Where each arm of a crop-spraying drone leaves the hub, the opening round it has to be closed against spray and washing water. The arm is a fixed 40 mm tube, and the closure is slid along it from its inner end during assembly. We need 6,000 a year.

Measured from the hub's centre, with the arm's axis midway between two 3 mm plates that stand 50 mm apart:
- a 15 x 2.4 mm slot in each plate, centred at 157 mm, across the arm;
- two 3.4 mm holes in the bottom plate at 149 mm, 34 mm either side of the arm;
- 83.6 mm of width between neighbours at 156 mm;
- the canopy's lip from 163.5 mm outward, down to 24.5 mm above the arm's axis;
- the next fitting on the arm at 296 mm.

The opening is rectangular and the arm is round, so the piece is a flat frame that runs into a cone. I mould it in PA6-GF30: the thin lip has to slide along the tube without cracking, and the material stands rubbing.

The frame, 83.4 x 49.8 x 2 mm, has a 12 mm tab for each plate's slot and two feet for M3 screws through the bottom plate. The cone starts at 49 mm and ends 26 mm out at 44.4 mm, which keeps it under the canopy's lip. Its wall is 2 mm, and the taper inside and out lets it leave the mould.

At the lip the bore is 40.4 mm. That is a nominal 0.2 mm round the tube: it slides on by hand. Screwed down, the frame stands on the bottom plate and sets the bore 0.1 mm low, so 0.1 mm is left over the tube and 0.3 mm under it; that lets little water past, without a separate seal. A 1 mm round joins cone and frame, where a knock on the cone would start a crack.

The model, in FreeCAD:

```python
"""Arm boot. z runs outward along the arm from the frame's inner face, 156 mm from the hub's centre, and y is up; the origin lies 0.1 mm under the arm's axis."""

import math

import FreeCAD as App
import Part
from FreeCAD import Vector

M3_HOLE = 3.4
PIN_DRAFT = 0.6
INSIDE_ROUND = 1  # where the walls of a moulding meet
SKIRT_W = 83.4
SKIRT_H = 49.8
SKIRT_WALL = 2
TAB_W = 12
TAB_H = 2.8
TAB_LEAD = 0.7
SKIRT_FOOT, SKIRT_FOOT_AT, SKIRT_SCREW_IN = (8, 2.5, 11), 34, 7  # feet on the bottom plate: their size, their distance from the middle, and the screws' from the frame's inner face
BOOT_L, BOOT_ROOT, BOOT_LIP = 26, 49, 44.4


def rectangle(x0, x1, y0, y1, z):
    return Part.makePolygon([
        Vector(x0, y0, z), Vector(x1, y0, z), Vector(x1, y1, z), Vector(x0, y1, z), Vector(x0, y0, z),
    ])


def skirt_rim():
    """A frame with a pointed tab for each plate."""
    tip = SKIRT_H / 2 + TAB_H
    frame = Part.makeBox(SKIRT_W, SKIRT_H, SKIRT_WALL, Vector(-SKIRT_W / 2, -SKIRT_H / 2, 0))
    tabs = Part.makeBox(TAB_W, 2 * tip, SKIRT_WALL, Vector(-TAB_W / 2, -tip, 0))
    rim = frame.fuse(tabs).removeSplitter()
    tips = [e for e in rim.Edges
            if abs(abs(e.CenterOfMass.y) - tip) < 0.01 and abs(e.Length - TAB_W) < 0.01]
    return rim.makeChamfer(TAB_LEAD, tips)


def skirt_feet():
    width, thick, length = SKIRT_FOOT
    inset = length * math.tan(math.radians(PIN_DRAFT))
    y0 = -SKIRT_H / 2
    feet = []
    for x in (-SKIRT_FOOT_AT, SKIRT_FOOT_AT):
        x0, x1 = x - width / 2, x + width / 2
        root = rectangle(x0, x1, y0, y0 + thick, 0)
        end = rectangle(x0 + inset, x1 - inset, y0 + inset, y0 + thick - inset, -length)
        feet.append(Part.makeLoft([root, end], True, True))
    return feet


SKIRT_HOLES = [Vector(side * SKIRT_FOOT_AT, -SKIRT_H / 2, -SKIRT_SCREW_IN) for side in (-1, 1)]


def boot_moulding():
    sleeve = Part.makeCone(BOOT_ROOT / 2, BOOT_LIP / 2, BOOT_L - SKIRT_WALL, Vector(0, 0, SKIRT_WALL))
    boot = skirt_rim().fuse(skirt_feet() + [sleeve]).removeSplitter()
    width, thick, _ = SKIRT_FOOT
    feet = [e for e in boot.Edges
            if abs(e.CenterOfMass.z) < 0.01
            and abs(e.CenterOfMass.y - (thick - SKIRT_H / 2)) < 0.01
            and abs(e.Length - width) < 0.01]
    root = [e for e in boot.Edges
            if isinstance(e.Curve, Part.Circle) and abs(e.CenterOfMass.z - SKIRT_WALL) < 0.01]
    boot = boot.makeFillet(INSIDE_ROUND, root + feet)
    bore = Part.makeCone((BOOT_ROOT - 3.6) / 2, BOOT_LIP / 2 - SKIRT_WALL, BOOT_L)
    return boot.cut(bore)


moulding = boot_moulding()

holes = [Part.makeCylinder(M3_HOLE / 2, SKIRT_FOOT[1], at, Vector(0, 1, 0)) for at in SKIRT_HOLES]

result = moulding.cut(holes)
Part.show(result)
```
